Four of these carry the computer head of a soccer robot above its base plate. Datum: centre of the foot, x forward, z up.

- Below: a 9 mm plywood plate with two 4.5 mm holes at x = ±8.5, countersunk from underneath.
- Above: the head's floor, 1.5 mm aluminium, its underside at z = 135, with a 5.5 mm hole on the post's axis. The head comes off for service, so this joint must stand repeated use.
- On one x face: a 3 mm aluminium wall that joins two posts, with countersunk 4.5 mm holes at z = 42 and 82. On two posts it lies in front, on two behind; one pattern should serve all.
- Load at the top in a 5 g knock: 61 N in any horizontal direction, with about 90 N of pull.
- Indoor use. 20 a year, assembled by students with hand tools.

The post is a short column with screws from three sides, so I saw it from beech, which takes wood screws without inserts. The section is 35 mm in x by 18 mm. 61 N at 135 mm gives 8.3 N m at the foot, or 2.3 MPa across the 35 mm. Across the 18 mm it would be 4.4 MPa for a post on its own, still little for beech, and there the wall braces the posts in pairs.

The foot joint matters more. Two 2.8 mm pilots, 32 mm deep, take 4 × 40 screws that reach 31 mm into the end grain. With the 90 N of pull on the post's axis, the outer one takes about (8.3 N m + 90 N × 17.5 mm) / 26 mm = 380 N.

End grain would wear out under repeated use at the top. There an M5 screw goes down a 5.5 mm hole, 44 mm deep, into a steel barrel nut in a 10 mm cross hole, 32 mm below the end. The wood keeps 12.5 mm on each side of that hole.

The wall's two 2.8 mm pilots run right through the 35 mm, so the same post fits all four corners.

The part in OpenSCAD (millimetres):

```openscad
// Post.

$fn = 96;

CLEAR_M5 = 5.5;  // clearance hole by thread
WOOD_PILOT = 2.8;
POST = [35, 18, 135];
POST_SCREW_PITCH = 17;
POST_PILOT_L = 32;
WALL_SCREW_Z = [42, 82];
DOWEL_D = 10;
DOWEL_DROP = 32;
HEAD_HOLE_L = 44;
SIDES = [1, -1];
eps = 0.01;

// Holes that run deep to both sides of the origin, along z.
module drill(d, deep = 6) {
    cylinder(d = d, h = 2 * deep, center = true);
}

// A drilled hole with its 118 degree point.
module blind_hole(d, deep) {
    rotate_extrude()
        polygon([
            [0, -deep - 0.3 * d],
            [d / 2, -deep],
            [d / 2, eps],
            [0, eps]
        ]);
}

difference() {
    translate([-POST[0] / 2, -POST[1] / 2, 0])
        cube(POST);

    translate([0, 0, POST[2]])
        blind_hole(CLEAR_M5, HEAD_HOLE_L);

    translate([0, 0, POST[2] - DOWEL_DROP])
        rotate([90, 0, 0])
            drill(DOWEL_D, deep = POST[1]);

    for (side = SIDES)
        translate([side * POST_SCREW_PITCH / 2, 0, 0])
            rotate([180, 0, 0])
                blind_hole(WOOD_PILOT, POST_PILOT_L);

    for (z = WALL_SCREW_Z)
        translate([0, 0, z])
            rotate([0, 90, 0])
                drill(WOOD_PILOT, deep = POST[0]);
}
```
